In a carton gripper, this piece joins a jaw to its two ball guides and its air cylinder.

Datum is the point midway between the guides. The guide blocks are centred 92 mm to each side, 60 mm long in the direction of travel, each with four M4 threads on a 26 mm square. At the middle, a block on the piston rod has two M6 threads, 15 mm to each side. The jaw stands upright, its face 29 mm outward, with 5.5 mm holes at 35, 74, 92 and 110 mm to each side, 5 mm above the tops of the guide blocks.

The cylinder is 124 mm wide and stands higher than the guide blocks. With the jaw closed, its end comes to 17 mm inward of the datum. It must not be touched.

At 3 g the jaw pushes outward with 1,460 N, half from each of its two pads, which are centred 92 mm to each side and 60 mm above the tops of the guide blocks. The gripper is tight on weight. 600 a year.

All the mounting faces lie on one level except the jaw's, so a flat plate does it: 58 × 230 mm in 6061, laser-cut. The jaw screws go into its outer edge. That sets the thickness at 10 mm, which leaves 2.5 mm either side of an M5 thread.

A notch 22 mm deep and 132 mm long in the inner edge lets the cylinder's end in, with 10 mm to spare at the end and 4 mm at each flank.

The notch leaves a waist 36 mm wide. It carries the rod's pull out to the jaw's ends. At the M6 holes, 730 N × 77 mm bends the 25.7 mm of metal outside the hole with about 51 MPa, against some 240 MPa yield.

The push also prises the jaw about its lower edge. At each pad, 730 N × 60 mm / 5 mm is about 8.8 kN on three screws, or 2.9 kN each. An M5 tightened to some 6 kN holds that.

Two 20 mm holes over the guides save a little more weight. The jaw seats on the outer edge, and a laser cut 0.2 mm out of square there would lean it by 1.2 mm at the pads. So that edge is cut 1 mm over size and milled square. Small holes and threads are made in a jig after cutting.

CAD program (build123d, mm):

```python
"""Jaw carrier."""

from collections import namedtuple
from math import radians, sqrt, tan
from build123d import *

GROOVE_R, GROOVE_DEPTH, GROOVE_FLARE, GROOVE_TIP = 1.6, 2.2, 7, 0.5
GUIDE_Z = 92
JAW_H = 230
JAW_T = 10
CARRIER_W = 58
Ram = namedtuple("Ram", "bore rod thick wide sunk")
RAMS = {"Datum": Ram(63, 20, 50, 124, 5), "Clamp": Ram(50, 20, 40, 104, 4)}
WAYS = {"+X": (1, 0, 0), "-X": (-1, 0, 0), "+Y": (0, 1, 0), "-Y": (0, -1, 0), "+Z": (0, 0, 1), "-Z": (0, 0, -1)}
ACROSS = {"+X": "+Y", "-X": "-Y", "+Y": "-X", "-Y": "+X", "+Z": "+X", "-Z": "+X"}
PITCH = {3: 0.5, 4: 0.7, 5: 0.8, 6: 1, 8: 1.25, 10: 1.5, 12: 1.75, 16: 2}
CLEAR = {3: 3.4, 4: 4.5, 5: 5.5, 6: 6.6, 8: 9, 10: 11, 12: 13.5, 16: 18}
MIDDLE = [(0, 0)]
UP = (Align.CENTER, Align.CENTER, Align.MIN)
CUT = Mode.SUBTRACT
Cut = namedtuple("Cut", "kind name places size depth core lead pitch hole", defaults=(0, 0, 0, 0))


def on(way, level, points=MIDDLE, frame=Location()):
    """Places on the face that looks along way at that level; points are the other two coordinates."""
    k = "XYZ".index(way[1])
    return [frame * Plane((*p[:k], level, *p[k:]), WAYS[ACROSS[way]], WAYS[way]).location for p in points]


def corners(a, b, centre=(0, 0)):
    return [(centre[0] + i * a, centre[1] + j * b) for i in (-1, 1) for j in (-1, 1)]


def groove_flank(d):
    """One side of the groove on +x: where its root arc ends, where its flank ends, and where its tip arc leaves the rim."""
    up, out = (Vector(1, 0).rotate(Axis.Z, GROOVE_FLARE + quarter) for quarter in (0, 90))
    root = Vector(d / 2 - GROOVE_DEPTH + GROOVE_R, 0) + out * GROOVE_R
    beside = root + out * GROOVE_TIP
    flank = up * (sqrt((d / 2 + 0.02 - GROOVE_TIP) ** 2 - beside.dot(out) ** 2) - beside.dot(up))
    return root, root + flank, beside + flank + (beside + flank).normalized() * GROOVE_TIP


def drilled(name, places, d, depth):
    return Cut("drill", name, places, d, depth)


def tapped(name, places, d, depth, pitch=0):
    pitch = pitch or PITCH[d]
    return Cut("tap", name, places, d, depth, pitch=pitch, hole=depth + 2.5 * pitch)


def outline(points, plane=Plane.XY):
    """A sketch through corners (a, b) or (a, b, radius)."""
    area = sum(p[0] * q[1] - p[1] * q[0] for p, q in zip(points, [*points[1:], points[0]]))
    with BuildSketch(plane) as shape:
        Polygon(*[p[:2] for p in points][:: 1 if area > 0 else -1], align=None)
        for a, b, radius in (p for p in points if len(p) > 2):
            fillet(shape.vertices().sort_by_distance((a, b))[0], radius)
    return shape.sketch


def both_sides(half):
    """Corners of an outline from those of its right half."""
    return [*half, *((-p[0], *p[1:]) for p in half[::-1] if p[0])]


def rounded(plane, length, width, radius, centre=(0, 0)):
    with BuildSketch(plane) as shape:
        with Locations(centre):
            RectangleRounded(length, width, radius)
    return shape.sketch


def spin(points, place=Location(), mode=Mode.ADD):
    """Revolves corners (radius, z) about the Z of place, in the part that is being built."""
    revolve(place * outline(points, Plane.XZ), Axis.Z.located(place), mode=mode)


def disc(d, z0, z1, places=(Location(),), mode=Mode.ADD):
    with Locations(*places), Locations((0, 0, z0)):
        Cylinder(d / 2, z1 - z0, align=UP, mode=mode)


def room(cut):
    """What one feature takes away, with its mouth on z = 0."""
    if cut.kind in ("face", "pocket"):
        with BuildPart() as taken:
            with BuildSketch():
                if not isinstance(cut.size, tuple):
                    Circle(cut.size / 2)
                elif cut.kind == "face":
                    Rectangle(*cut.size)
                elif cut.size[1] > 2 * cut.size[2]:
                    RectangleRounded(*cut.size)
                else:
                    SlotOverall(*cut.size[:2])
            extrude(amount=cut.depth if cut.kind == "face" else -cut.depth)
        return taken.part
    r = cut.size / 2
    if cut.kind in ("spigot", "groove"):
        with BuildPart() as taken:
            with BuildSketch():
                if cut.kind == "groove":
                    root, flank, tip = groove_flank(cut.size)
                    with BuildLine():
                        mirror([Line(root, flank), RadiusArc(flank, tip, -GROOVE_TIP), Line(tip, (r + 1, 0))], Plane.XZ)
                        ThreePointArc(root, (r - GROOVE_DEPTH, 0), (root.X, -root.Y))
                    make_face()
                else:
                    Circle(cut.core / 2)
                    Circle(r, mode=CUT)
            extrude(amount=-cut.depth)
        return taken.part
    points = [(0, 0), *([(r + cut.lead, 0), (r, -cut.lead)] if cut.lead else [(r, 0)]), (r, -cut.depth)]
    if cut.hole:
        r -= cut.pitch / 2 or 0.1
        points += [(r, -cut.depth), (r, -cut.hole)]
    point = r * tan(radians(20)) if cut.kind != "bore" and r <= 12.5 else 0
    with BuildPart() as taken:
        spin([*points, (0, points[-1][1] - point)])
    return taken.part


def machine(cuts):
    """Takes the features out of the part that is being built."""
    for holes in (False, True):
        rooms = [(room(cut), cut.places) for cut in cuts if (cut.kind in ("drill", "tap", "ream")) == holes]
        if rooms:
            add([place * taken for taken, places in rooms for place in places], mode=CUT)


BLOCK_SCREWS, ROD_BLOCK_SCREWS = corners(13, 13, (0, GUIDE_Z)) + corners(13, 13, (0, -GUIDE_Z)), [(0, -15), (0, 15)]
JAW_SCREW_PITCH = 18  # three screws stand in line with each pad, where the grip prises the jaw off its carrier
JAW_SCREWS = both_sides([(z, JAW_T / 2) for z in (35, GUIDE_Z - JAW_SCREW_PITCH, GUIDE_Z, GUIDE_Z + JAW_SCREW_PITCH)])
CARRIER_CUTS = [drilled("blocks", on("+Z", JAW_T, BLOCK_SCREWS), CLEAR[4], JAW_T + 1), drilled("rod block", on("+Z", JAW_T, ROD_BLOCK_SCREWS), CLEAR[6], JAW_T + 1),
                tapped("jaw", on("+X", CARRIER_W / 2, JAW_SCREWS), 5, 12)]
CARRIER_NOTCH = 22  # lets the cylinder's end in

with BuildPart() as carrier:
    Box(CARRIER_W, JAW_H, JAW_T, align=UP)
    extrude(rounded(Plane.XY, 2 * CARRIER_NOTCH, RAMS["Datum"].wide + 8, 6, (-CARRIER_W / 2, 0)), JAW_T, mode=CUT)
    disc(20, 0, JAW_T, [Pos(0, GUIDE_Z), Pos(0, -GUIDE_Z)], CUT)
    machine(CARRIER_CUTS)

result = carrier.part
```
